We need 1,600,000 slot insulators a year, 16 for each small pump motor. Each keeps enamelled copper wire off the earthed steel of the stator core, with up to about 200 V between them.

The core is 40 mm long. Measured from the shaft axis, a slot is 5.3 mm wide at 24.5 mm radius and widens to a round bottom of 4.1 mm radius, centred at 32.5 mm. Its mouth toward the rotor is 2.4 mm wide.

The insulator goes in first. The coils are then drawn in through the mouth, up to 150 wires of 0.5 mm in a slot. A separate wedge closes the mouth, and its legs lie inside the insulator's sides out to 27.5 mm radius. The coils turn sideways 3 mm beyond each end of the core. Everything is varnished afterwards.

With the heating water at its hottest, 110 °C, the wire may reach about 140 °C.

Insulation here must be thin, because it takes room from copper. PEN film (polyethylene naphthalate) of 0.25 mm fills about 7 of the slot's 82 mm². Even at a cautious 20 kV/mm it would stand 5 kV, far above 200 V.

The blank is a plain strip, about 29 × 45 mm, cut on a steel-rule die and formed hot over a mandrel. It follows the slot's sides and round bottom, so it lies against the steel without a sharp crease.

The side toward the rotor is left open for the coils. The wedge covers that opening later and laps inside both edges, which leaves no bare steel beside the wire.

At 45 mm the liner stands 2.5 mm out of each end of the core. These cuffs guard the wire where it passes the core's sharp edges, and end 0.5 mm before the coils turn.

The film is of a 155 °C grade, which leaves 15 °C above the wire's 140 °C. Common polyester film (PET) would be 10 °C above its usual 130 °C long-life rating, and a heating system can run hot for months. PEN costs more and has to be formed hotter. It also stands more than the 20 kV/mm reckoned above.

The model, in OpenSCAD:

```openscad
// Slot liner.

$fn = 96;

STACK_L = 40;
SLOTS = 16;
TOOTH_W = 4.4;
SLOT_ROOT = 24.5;
SLOT_CENTRE = 32.5;
LINER_T = 0.25;  // PEN film, 155 C grade
CUFF = 2.5;

// Half the width between two parallel-sided teeth.
function slot_width(radius, inset) =
    radius * tan(180 / SLOTS) - (TOOTH_W / 2 + inset) / cos(180 / SLOTS);

// A pear-shaped stator slot, along x.
module slot(inset, root = SLOT_ROOT) {
    angle = 180 / SLOTS;
    radius = SLOT_CENTRE * sin(angle) - TOOTH_W / 2 - inset;
    width = slot_width(root, inset);
    sweep = 90 + angle;  // half the round end, up to where it meets the flanks

    polygon(concat(
        [[root, width], [root, -width]],
        [for (i = [0 : $fn])
            let (a = sweep * (2 * i / $fn - 1))
            [SLOT_CENTRE + radius * cos(a), radius * sin(a)]]
    ));
}

linear_extrude(height = STACK_L + 2 * CUFF)
    difference() {
        slot(0, SLOT_ROOT + 0.1);
        slot(LINER_T);
    }
```
